A welding wire feeder has to stand behind the elbow of a robot arm, further back than the casting reaches. Design the piece that bridges the gap.

x runs forward and y left, from the elbow's axis. The casting offers a flat deck from x −88 to 24 and y −30 to 30, with M8 threads at x −72 and 12, y −18 and 12. The feeder's foot spans x −206 to −100 and y −39 to 24. Its screws come up from below at x −196 and −150, y −31 and 3, in insulating bushes 10 mm in diameter with 18 mm collars. A separate insulating sheet lies under the foot.

Another part of the arm swings past with its face at y −44. The feeder weighs 5 kg; allow three times that for starts and stops. Dust and spatter all day, 200 robots a year, one each.

Nothing here calls for more than a flat plate: 236 × 71 × 6 mm of S235, laser cut, tumbled and powder coated.

It runs from the deck's front edge at x 24 to x −212, past the feeder's foot. Taking the load at the middle of the foot's screws, 85 mm behind the deck, the bending is 3 × 5 × 9.81 × 85 = 12,500 N mm. At the deck's edge no hole weakens the section, so the stress is 12,500/(71 × 6²/6) = 29 N/mm².

The right edge lies at y −41. That keeps 3 mm from the part that swings past, and still backs the bushes' 18 mm collars, which reach y −40. Four 9 mm holes fit the deck's M8 threads. Four of 10.4 mm let the bushes through, so the feeder's screws never touch the steel. The corners are rounded to 8 mm.

The model, in build123d:

```python
"""Feeder plate."""

import math
from types import SimpleNamespace as Sizes
from build123d import *

def polar(radius, angle, at=(0, 0)):
    return at[0] + radius * math.cos(math.radians(angle)), at[1] + radius * math.sin(math.radians(angle))


def grid_of(across, along, at=(0, 0)):
    return [(at[0] + i * across / 2, at[1] + k * along / 2) for i, k in ((-1, -1), (1, -1), (1, 1), (-1, 1))]


def rounds(corners):
    """An outline from its corners (u, v, radius)."""
    circles = []
    for before, (u, v, r), after in zip(corners[-1:] + corners, corners, corners[1:] + corners):
        a, b = (Vector(p[0] - u, p[1] - v).normalized() for p in (before, after))
        centre = Vector(u, v) + (a + b).normalized() * (r / math.sin(math.radians(a.get_angle(b)) / 2))
        circles.append((centre.X, centre.Y, math.copysign(r, b.cross(a).Z)))
    return circles


def oblong(u0, u1, v0, v1, r):
    return rounds([(u0, v0, r), (u1, v0, r), (u1, v1, r), (u0, v1, r)])


def grown(circles, by):
    return [(u, v, r + by) for u, v, r in circles]


CLEAR = {3: 3.4, 4: 4.5, 5: 5.5, 6: 6.6, 8: 9, 10: 11, 12: 13.5, 16: 18}
DECK_SCREWS = grid_of(84, 30, (-30, -3))
FEEDER_SIDES = (-41, 30)  # the arm's horn swings past on the right
FEEDER_PLATE, FEEDER_PLATE_T, FEEDER_SCREWS = oblong(-212, 24, *FEEDER_SIDES, 8), 6, grid_of(46, 34, (-173, -14))
INSULATING_BUSH = Sizes(bore=6.2, d=10, length=11, collar=18, t=3)
FEEDER_PLATE_HOLES = [(DECK_SCREWS, CLEAR[8]), (FEEDER_SCREWS, INSULATING_BUSH.d + 0.4)]


def point(axis, level, u=0, v=0):
    return Vector({"X": (level, u, v), "Y": (u, level, v), "Z": (u, v, level)}[axis[-1]])


def sign(side):
    return -1 if side[0] == "-" else 1


def planes(side, level, places):
    """Work planes at these places that look toward a side such as "-Y"."""
    return [Plane(point(side, level, *at), x_dir=point(side, 0, 1, 0), z_dir=point(side, sign(side))) for at in places]


def arcs(circles, grow=0):
    """Start, middle and end of each arc of the outline that wraps these circles."""
    circles = grown(circles, grow)
    normals = [math.degrees(math.atan2(b[1] - a[1], b[0] - a[0]) - math.acos((a[2] - b[2]) / math.dist(a[:2], b[:2]))) for a, b in zip(circles, circles[1:] + circles)]
    sweeps = [(out - into) % math.copysign(360, c[2]) for c, into, out in zip(circles, normals[-1:] + normals, normals)]
    return [[polar(c[2], out - sweep * part, c) for part in (1, 0.5, 0)] for c, out, sweep in zip(circles, normals, sweeps)]


def outline(axis, level, circles, grow=0):
    """The sketch of that outline, across an axis."""
    if len(circles) == 1:
        return Face(Wire.make_circle(circles[0][2] + grow, planes(axis[-1], level, [circles[0][:2]])[0]))
    bends = [[point(axis, level, *p) for p in arc] for arc in arcs(circles, grow)]
    return Face(Wire([edge for arc, after in zip(bends, bends[1:] + bends) for edge in (Edge.make_three_point_arc(*arc), Edge.make_line(arc[2], after[0]))]))


def flat_sketch(edge, *holes, windows=()):
    """holes: (places, diameter); windows: outlines."""
    with BuildSketch() as flat:
        add(outline("Z", 0, edge))
        for window in windows:
            add(outline("Z", 0, window), mode=Mode.SUBTRACT)
        for places, d in holes:
            with Locations(*places):
                Circle(d / 2, mode=Mode.SUBTRACT)
    return flat.sketch


with BuildPart() as plate:
    extrude(flat_sketch(FEEDER_PLATE, *FEEDER_PLATE_HOLES), amount=FEEDER_PLATE_T)

result = plate.part
```
